On a hand-held angle gauge, the face of the reading head needs a cover that protects the display and hides the case around it. It lies on 0.1 mm tape in a recess of 47.4 x 28.2 mm, 0.6 mm deep with 1.6 mm corners; from the recess's middle, the display's view is 31 x 10.8 mm centred on (1.6, 0.6), and three keys of 6.1 x 2.6 mm with 0.6 mm corners, at x = 0 and ±12.5 and y = -10.9, rise through it and must move freely. It is touched and wiped daily, at 0 to 40 °C, and 20,000 are made a year.

One clear sheet can be both window and face, so the display needs no separate pane and no joint that gathers dirt. I take 0.5 mm polycarbonate, which is tough; with the tape it fills the 0.6 mm recess and lies flush. Bare polycarbonate scratches under daily wiping, which would dull the view of the display, so I buy the sheet with a hard coat on its front. The coat is only some micrometres thick, so the face still lies flush, and the back stays uncoated to take the print and the tape.

Black print on the back leaves only the view clear, and fingers cannot wear it off. The outline is 47 x 27.8 mm, 0.2 mm a side inside the recess, with 1.4 mm corners.

Three openings of 6.5 x 3 mm give each key 0.2 mm all round. The narrowest web, between keys and lower edge, is 1.5 mm, enough for a steel-rule die. Flat sheet with round corners needs no other cutting tool.

The model, in OpenSCAD:

```openscad
// Overlay. Sheet that covers the face and the display.

$fn = 96;

play = 0.2;  // a side, where mouldings run
overlay_l = 47;
overlay_w = 27.8;
overlay_r = 1.4;
overlay_t = 0.5;  // polycarbonate, bought with a hard coat on its front (the upper face)
button_y = -10.9;
button_pitch = 12.5;
button_l = 6.1;
button_w = 2.6;
button_r = 0.6;
buttons = [for (i = [-1, 0, 1]) [i * button_pitch, button_y]];

module rounded_rect(l, w, r) {
    offset(r)
        square([l - 2 * r, w - 2 * r], center = true);
}

module button_openings() {
    for (p = buttons)
        translate(p)
            rounded_rect(button_l + 2 * play, button_w + 2 * play, button_r + play);
}

module overlay() {
    linear_extrude(overlay_t)
        difference() {
            rounded_rect(overlay_l, overlay_w, overlay_r);
            button_openings();
        }
}

overlay();
```
